Two posts of a load rack stand on a robot's 1.5 mm steel deck, and the deck cannot carry them. A beam under it must take their load out to the hull's sides, over the battery.

Datum: deck underside at the centreline; y across the hull.
- The posts are 25 mm square, at y ±137. Each presses down with up to 750 N.
- Supports on the hull's sides have their tops 18 mm below the datum, reaching from y ±179.5 out to the walls at ±198.5. The beam only rests on them, since the deck lifts off.
- An antenna cable comes down through the post at y −137 and must pass through a grommet that needs a 22 mm hole.
- The battery's straps reach up to 29.5 mm below the datum.

One per robot, 120 a year.

The depth is given: 18 mm from the deck down to the supports. Within that, a hat section folded from 1.5 mm S235 is stiff and light, and its 13 mm flanges weld flat to the deck. It stays 11.5 mm above the battery's straps.

It is 386 mm long, so each end lies on its support by 13.5 mm and clears the wall by 5.5 mm when the deck is lifted.

The base is 44 mm wide, which leaves 11 mm of metal on either side of the 22 mm cable hole. That is the weakest section, as it lies right under a post. The moment there is 750 N × 49 mm = 37 N m, and the hat alone, without help from the deck, sees about 60 MPa.

The model, in build123d:

```python
"""Deck stiffener."""

from build123d import *

THIN = 1.5
STIFFENER_L, STIFFENER_W, STIFFENER_H, STIFFENER_FLANGE = 386, 44, 18, 13
GROMMET_HOLE = 22
POST_Y = 137


def folded(corners, t, plane, r=None):
    """Section of bent sheet: one face runs through the corners, the metal lies to its left, inside radius r, or else t."""
    line, r = [Vector(p) for p in corners], r or t
    ways = [(b - a).normalized() for a, b in zip(line, line[1:])]
    left = [Vector(-w.Y, w.X) for w in ways]
    back = [p + (a + b) * t / (1 + a.dot(b)) for p, a, b in zip(line, left[:1] + left, left + left[-1:])]
    with BuildSketch(plane) as section:
        Polygon(*line, *back[::-1], align=None)
        for p, q, a, b in zip(line[1:], back[1:], ways, ways[1:]):
            outside, inside = (p, q) if a.cross(b).Z > 0 else (q, p)
            fillet(section.vertices().sort_by_distance(outside)[0], r + t)
            fillet(section.vertices().sort_by_distance(inside)[0], r)
    return section.sketch


x, end = STIFFENER_W / 2, STIFFENER_W / 2 + STIFFENER_FLANGE
with BuildPart() as hat:
    extrude(folded([(-end, -THIN), (-x, -THIN), (-x, -STIFFENER_H), (x, -STIFFENER_H), (x, -THIN), (end, -THIN)], THIN, Plane.XZ), STIFFENER_L / 2, both=True)
    with Locations((0, -POST_Y)):
        Hole(GROMMET_HOLE / 2)

result = hat.part
```
